Needed: 400 a year of the hinged top of an indoor ballot box, through which envelopes are posted. Datum: centre of its top face; x right, y to the rear.

- Rests on 4.5 mm walls with outer faces at x, y = ±150.
- Two hinges at x = ±91, 37 mm long. Pins at y = 152.25, 1.05 mm below the top face; knuckles 4.5 mm across. Rivets 13 mm either side of each hinge's centre, at y = 139.25.
- Hasp at x = 0: pin at y = -150.95, same depth and knuckles, 21 mm wide over the pin's ends. Rivets at x = ±6, y = -138.95.
- 3 mm blind rivets, grip 5 to 7 mm, including a 1.2 mm leaf and 0.8 mm washer.
- Passes envelopes 162 mm wide and 6 mm thick; no opening over 12 mm.
- Carries 100 N up or down at the middle.
- Glossy black, including edges that hands touch.

Envelopes and hands set the opening: 170 x 10 mm, with full round ends. At 6 mm thickness it is still 168 mm long.

That leaves 130 mm of the 300 mm width to carry 100 N over a 291 mm span: 7,280 Nmm on 439 mm³, or 17 MPa in 4.5 mm cast acrylic. The slot's ends may see about 50 MPa, an estimate to be tested, against 70 at break. 3 mm sheet would more than double that. The rivets' grip rules out anything over 5 mm.

The hasp's knuckles reach 1.3 mm inside the front edge, so a 22 x 3 mm relief clears them and the pin's ends. The hinge knuckles would just touch the rear edge; two 39 x 1.5 mm reliefs free them. Both kinds stay over the wall tops, so neither opens into the box.

Rivet holes are 4 mm, clear of the swelling rivets, with their centres at least 8 mm from any edge.

Laser cutting suits this loose panel: its edges come off glossy.

CAD program (FreeCAD, mm):

```python
"""Lid. The origin is the centre of its underside; the top face, the brief's datum, is at z = 4.5."""

import FreeCAD as App
import Part
from FreeCAD import Vector

SIZE = 300
PANEL = 4.5
HALF = SIZE / 2
SLOT_L, SLOT_W = 170, 10
PANEL_HOLE = 4  # oversize, so that a swelling rivet stays clear of the acrylic and each fitting can be set
HASP_RELIEF_W, HASP_RELIEF = 22, 3  # in the lid's front edge, for the hasp's knuckles
HINGE_RELIEF_W, HINGE_RELIEF = 39, 1.5  # in its rear edge
CORNER_R = 1
HEAD_H = 0.8
SHEET = 1.2
PIN_D, PIN_PLAY = 2, 0.1
BORE_R = (PIN_D + PIN_PLAY) / 2
KNUCKLE_R = BORE_R + SHEET
HINGE_XS = (-91, 91)
HINGE_Y = HALF + KNUCKLE_R
HINGE_HOLE_XS, HINGE_HOLE_AT = (-13, 13), 13
HASP_Y = -HALF - SHEET - HEAD_H + BORE_R  # the strap hangs against the heads of the staple's rivets
HASP_HOLE_XS, HASP_HOLE_AT = (-6, 6), 12
LID_HOLES = [(x + dx, HINGE_Y - HINGE_HOLE_AT) for x in HINGE_XS for dx in HINGE_HOLE_XS] + [
    (x, HASP_Y + HASP_HOLE_AT) for x in HASP_HOLE_XS
]


def relief(x, y, width, depth):
    """A block centred on the lid's edge at (x, y), with its upright edges rounded."""
    block = Part.makeBox(width, 2 * depth, PANEL, Vector(x - width / 2, y - depth, 0))
    upright = [e for e in block.Edges if e.BoundBox.ZLength > PANEL / 2]
    return block.makeFillet(CORNER_R, upright)


hasp_relief = relief(0, -HALF, HASP_RELIEF_W, HASP_RELIEF)
hinge_reliefs = [relief(x, HALF, HINGE_RELIEF_W, HINGE_RELIEF) for x in HINGE_XS]

slot_r = SLOT_W / 2
slot_x = SLOT_L / 2 - slot_r  # centre of each round end
slot_wire = Part.Wire(
    [
        Part.LineSegment(Vector(-slot_x, -slot_r, 0), Vector(slot_x, -slot_r, 0)).toShape(),
        Part.Arc(
            Vector(slot_x, -slot_r, 0), Vector(slot_x + slot_r, 0, 0), Vector(slot_x, slot_r, 0)
        ).toShape(),
        Part.LineSegment(Vector(slot_x, slot_r, 0), Vector(-slot_x, slot_r, 0)).toShape(),
        Part.Arc(
            Vector(-slot_x, slot_r, 0), Vector(-slot_x - slot_r, 0, 0), Vector(-slot_x, -slot_r, 0)
        ).toShape(),
    ]
)
slot = Part.Face(slot_wire).extrude(Vector(0, 0, PANEL))

holes = [Part.makeCylinder(PANEL_HOLE / 2, PANEL, Vector(x, y, 0)) for x, y in LID_HOLES]

lid = Part.makeBox(SIZE, SIZE, PANEL, Vector(-HALF, -HALF, 0))
for cutter in [slot, hasp_relief] + hinge_reliefs + holes:
    lid = lid.cut(cutter)

result = lid
Part.show(result)
```
